- Links a pallet to the roller chain that tows it.
- Datum: pallet's underside; y outward from the pallet's middle, z up.
- Fixed for good under the pallet's steel side tube, which spans y 1300 to 1360.
- Chain 16B: 36 wide, 21 high, centred at y 1432, z -111.7. An extended pin, 8.28 x 50, passes through it crosswise and must stay put.
- Pull: 4.1 kN along the chain, either way; 8.3 kN for a moment if the pallet jams.
- A track lies above from y 1370 outward, its underside at z -5.
- Another pallet's rollers pass below: flange top at z -45, outer face at y 1396, each pallet wandering 2.5 sideways.
- A wall stands at y 1470.
- Under the chain lies a fixed guide bar, y 1424.5 to 1439.5, its top at z -123. It stands on a second track, whose top is at z -135.
- 200 a year.

The arm must thread between the track above and the passing rollers below, so it is a crank. A bar runs outward from z -39 to -12, which leaves 7 under the track and 6 over the roller flanges. Then a leg drops to the chain at y 1407 to 1457. It clears the rollers by 11, or 6 with both pallets off centre.

The leg ends in a fork with a 37 mm gap, 0.5 a side on the chain. It is open below, to pass the guide bar with 11 a side, or 8.5 with the pallet off centre. Its tips end at z -125.7, 9 over the second track. Both cheeks are reamed to 8.25 in line, so the 8.28 pin is a press fit.

The bar is the weakest section, 27 x 40. At y 1350 the pull bends it with 4,130 x 82 (47 MPa) and twists it with 4,130 x 86 (53 MPa), together about 103 MPa. A jam doubles this to 206 MPa, still under the 215 at which S235 yields when over 40 thick. The steel also welds easily to the tube.

It is milled from a block to 40 thick, with rounded inner corners.

CAD program (OpenSCAD, mm):

```openscad
// Upper tow arm. Reaches under the upper track and over the lower pallet's rollers to the chain's upper run.

$fn = 96;

PALLET_HALF = 1360;
PALLET_TUBE = [60, 120];
PALLET_Z = 715;
TOW_T = 40;
CHAIN_PITCH = 25.4;
SPROCKET_TEETH = 23;
CHAIN_W = 36;
SPROCKET_R = CHAIN_PITCH / 2 / sin(180 / SPROCKET_TEETH);
CHAIN_Y = 1432;
CHAIN_Z = 510;
eps = 0.1;

function about(middle, size) = [middle - size / 2, middle + size / 2];

// The points of one corner (u, v) or (u, v, radius), between its neighbours.
function corner_points(before, corner, after) =
    let (p = [corner[0], corner[1]])
    len(corner) < 3 ? [p] :
    let (
        r = corner[2],
        way_in = p - [before[0], before[1]],
        way_out = [after[0], after[1]] - p,
        along = way_in / norm(way_in),
        turn = atan2(cross(way_in, way_out), way_in * way_out),
        side = sign(turn),
        start = p - along * r * tan(abs(turn) / 2),
        centre = start + side * r * [-along[1], along[0]],
        from = atan2(along[1], along[0]) - side * 90,
        steps = ceil($fn * abs(turn) / 360)
    )
    [for (i = [0 : steps]) centre + r * [cos(from + turn * i / steps), sin(from + turn * i / steps)]];

// An outline of corners (u, v) or (u, v, radius), in y and z, extruded along x.
module prism(span, outline) {
    n = len(outline);
    translate([span[0], 0, 0])
        rotate([90, 0, 90])
            linear_extrude(span[1] - span[0])
                polygon([
                    for (i = [0 : n - 1])
                        each corner_points(outline[(i + n - 1) % n], outline[i], outline[(i + 1) % n])
                ]);
}

PALLET_IN = PALLET_HALF - PALLET_TUBE[0];
TOW_ROOT = [PALLET_IN + 10, PALLET_HALF - 10];
TOW_R = 9;
TOW_PIN = [8.28, 50];  // the pin of ISO 606 16B
TOW_SEAT = 8.25;
FORK = about(CHAIN_Y, TOW_PIN[1]);
FORK_GAP = about(CHAIN_Y, CHAIN_W + 1);
RUN_Z = round((CHAIN_Z + SPROCKET_R) * 10) / 10 - PALLET_Z;  // the pallet's run of the chain, from its underside

// Straddles the chain from above, and takes both ends of its extended pin.
function tow_fork(run) =
    let (tip = run - 14, root = run + 18)
    [
        [FORK[0], tip],
        [FORK_GAP[0], tip],
        [FORK_GAP[0], root, TOW_R],
        [FORK_GAP[1], root, TOW_R],
        [FORK_GAP[1], tip],
        [FORK[1], tip]
    ];

low = -39;
top = -12;

module arm() {
    difference() {
        prism(about(0, TOW_T), [
            [TOW_ROOT[0], 0],
            [TOW_ROOT[0], low, 10],
            [FORK[0], low, TOW_R],
            each tow_fork(RUN_Z),
            [FORK[1], top, 20],
            [TOW_ROOT[1], top, TOW_R],
            [TOW_ROOT[1], 0]
        ]);
        translate([0, FORK[0] - eps, RUN_Z])
            rotate([-90, 0, 0])
                cylinder(d = TOW_SEAT, h = FORK[1] - FORK[0] + 2 * eps);
    }
}

arm();
```
